A wire feeder presses its wire on to each driven roll with a sprung arm. The operator swings the arm up to thread new wire.

Datum: the pivot's axis; x outward along the wire, z up.
- Pivot: an 8 mm shoulder screw with 25 mm between plate and head, two 0.5 mm wave washers included.
- Roller: a 608 bearing (8 x 22 x 7 mm) centred at (13, −17.4) over the wire, which runs 12.5 mm from the plate, on an 8 mm pin, with a 1 mm spacer on each side of its inner ring.
- Press: a 7 mm bolt at x = 42, hinged below, which swings outward. Its spring cup, 14 mm across, bears 7 mm above the pivot.
- Roller force: 300 N.
- Keep clear: a post at x = −8, a block whose top is at z = −5 from x = 35 outward, and the driven roll's gear, whose teeth reach up to z = −26 below the roller.
- Dust and daily handling.
- 2,000 a year.

The arm is a lever. With the roller 13 mm and the spring 42 mm from the pivot, 300 N at the roller takes only 300 × 13/42 = 93 N from the spring, which a thumb nut can set.

It is milled from 6061-T6 bar, 23.6 mm wide, so that it fits the shoulder screw with its washers and a little play. The roller runs in a pocket 9.1 mm wide: 7 mm of bearing, two spacers and 0.1 mm to spare. Its pin is pressed through both cheeks. Above the pocket 11.9 mm of metal remains at the roller, and 93 N × 29 mm bends it by about 5 MPa, so the arm is stiff rather than highly stressed. Only 0.9 mm parts the pocket from the pivot's bore; there the cheeks on either side carry the pivot's 300 − 93 = 207 N, at under 2 MPa.

The outer end is a fork with a 7.3 mm slot, open outward. The bolt flips out without being unscrewed and so keeps its setting. The nose runs 3 mm above the block, and the inner end stops 1 mm from the post. The underside clears the gear's teeth by 2 mm. Tumbling and powder coating finish it. The pocket and both cross bores are masked from the powder: a coat of 0.06 to 0.1 mm on each wall would take up more than the pocket's 0.1 mm to spare.

CAD program (CadQuery, mm):

```python
"""Pressure arm. The origin lies level with the wire, 12 mm inward of the pivot's axis and 29 mm below it; x and z run as in the brief, and the plate's face is at y = -32."""

import cadquery as cq

PRESS = 0.02  # comes off the reamed hole for a dowel m6
B608_BORE, B608_OUTSIDE = 8, 22
WIRE_Y = -44.5
WIRE_D = 1.2
ROLL_X = 25
GUIDE = (47, 74, -22, 24, 25)
PRESSURE_ARM = [(11, 5, 3), (33, 5, 5), (42, 27, 5.5), (60, 27, 2), (60, 36, 1), (5, 36, 6.9), (5, 18, 10)]  # x, z, corner radius
PIVOT, PIVOT_D, ARM_W, KNOB_X = (12, 29), 8, 23.6, 54
SWING_SLOT = 7.3
ROLLER_Z = (B608_OUTSIDE + WIRE_D) / 2
ROLLER_POCKET_W = 9.1
ROLLER_POCKET_X, ROLLER_POCKET_R = (ROLL_X - 14, ROLL_X + 21), 3.2
ROLLER_POCKET_Z = ROLLER_Z + 12.5

arm = (
    cq.Workplane("XZ", origin=(0, WIRE_Y, 0))
    .polyline([(x, z) for x, z, _ in PRESSURE_ARM])
    .close()
    .extrude(ARM_W / 2, both=True)
)
for x, z, radius in PRESSURE_ARM:
    arm = arm.edges(cq.selectors.NearestToPointSelector((x, WIRE_Y, z))).fillet(radius)

roller_pocket = (
    cq.Workplane("XY", origin=(sum(ROLLER_POCKET_X) / 2, WIRE_Y, 0))
    .rect(ROLLER_POCKET_X[1] - ROLLER_POCKET_X[0], ROLLER_POCKET_W)
    .extrude(ROLLER_POCKET_Z)
    .edges("|Z")
    .fillet(ROLLER_POCKET_R)
)
swing_slot = (
    cq.Workplane("XY", origin=((KNOB_X + GUIDE[1]) / 2, WIRE_Y, 0))
    .slot2D(GUIDE[1] - KNOB_X + SWING_SLOT, SWING_SLOT)
    .extrude(40)
)

result = (
    arm.cut(roller_pocket)
    .copyWorkplane(cq.Workplane("XZ", origin=(0, WIRE_Y - ARM_W / 2, 0)))
    .pushPoints([(ROLL_X, ROLLER_Z)])
    .hole(B608_BORE - PRESS)
    .copyWorkplane(cq.Workplane("XZ", origin=(0, WIRE_Y - ARM_W / 2, 0)))
    .pushPoints([PIVOT])
    .hole(PIVOT_D)
    .cut(swing_slot)
)
```
